The load deck of a small electric van needs a member along each side to tie its crossmembers together.

Positions are in mm: x forward from the rear axle, y from the van's middle, z from the ground.
- Seven crossmembers, 40 wide, end at y = 476, between z = 610 and 650. They lie at x = -260, -100, 184, 590, 996, 1402 and 1760.
- Floor plates lie on top at z = 650. Body panels are taped to a flat outer face at y = 516.
- A roof pillar, 30 square, stands on top at x = -263. The foot of another, also 30 square and flush with the top and outer faces, is welded to the front end, at x = 1780. Posts hang below at x = 0, 410 and 1468.
- Behind, the space is free to x = -328, where the bumper's corner curves in.
- Worst load: 500 N down from any one crossmember's end, carried to its neighbours up to 812 apart.
- Outdoors, with road salt. 800 a year.

The crossmembers and the tape face leave a space 40 wide and 40 high, so a 40 x 40 box tube fills it, flush above and below. It gives flat faces for the tape and, with a plate over its front end, for every weld. An open channel would twist under the pillars.

With 500 N in the middle of 812 mm, the moment is 500 x 812 / 4 = 101.5 N m. A 2 mm wall has a section modulus of about 3,470 mm³, so the stress is 29 MPa. The front crossmember has a neighbour on one side only, 358 mm back, so there the moment is 500 x 358 = 179 N m and the stress 52 MPa, still little for S355. A 3 mm wall would add some 2 kg per side for nothing.

The tube is sawn square at 2,075 mm, from x = -298 to 1777. That leaves 20 mm behind the rear pillar for its weld. It has no holes, since everything is welded or taped on. Black paint over the finished frame keeps the salt off the outside only: with open ends the bore would stay bare, and the 2 mm wall could rust from within.

An open front end would also give the pillar's foot too little to weld to. Two of the foot's four walls would meet the tube's, and the other two would stand over the bore. So a 40 x 40 x 3 plate, its corners rounded like the tube's, is welded over each end, all round and through the whole 2 mm wall, and ground flush. The front plate ends at x = 1780 and the rear one at x = -301, 27 mm clear of the bumper, and the bore is sealed. Both plates go on before the frame is welded together, because the front crossmember covers part of the front plate's seam.

The model, in CadQuery:

```python
"""Deck edge. Z runs forward from the tube's rear end, at x = -298 on the van; X is the van's y and Y is up, both from the tube's middle."""

import cadquery as cq

DECK_X0 = -298
DECK_X1 = 1780
END_PLATE_T = 3
DECK_EDGE = (40, 40, 2, DECK_X1 - END_PLATE_T - DECK_X0)


def pad(length, width, height, radius, start=0):
    """A block with round corners, standing on a height over XY."""
    return (
        cq.Workplane("XY", origin=(0, 0, start))
        .rect(length, width)
        .extrude(height)
        .edges("|Z")
        .fillet(radius)
    )


def make_deck_edge():
    """The tube with a plate welded over each end: they seal the bore, and the front one carries the pillar's foot."""
    wide, high, wall, long = DECK_EDGE
    edge = pad(wide, high, long + 2 * END_PLATE_T, 2 * wall, start=-END_PLATE_T)
    bore = pad(wide - 2 * wall, high - 2 * wall, long, wall)
    return edge.cut(bore)


result = make_deck_edge()
```
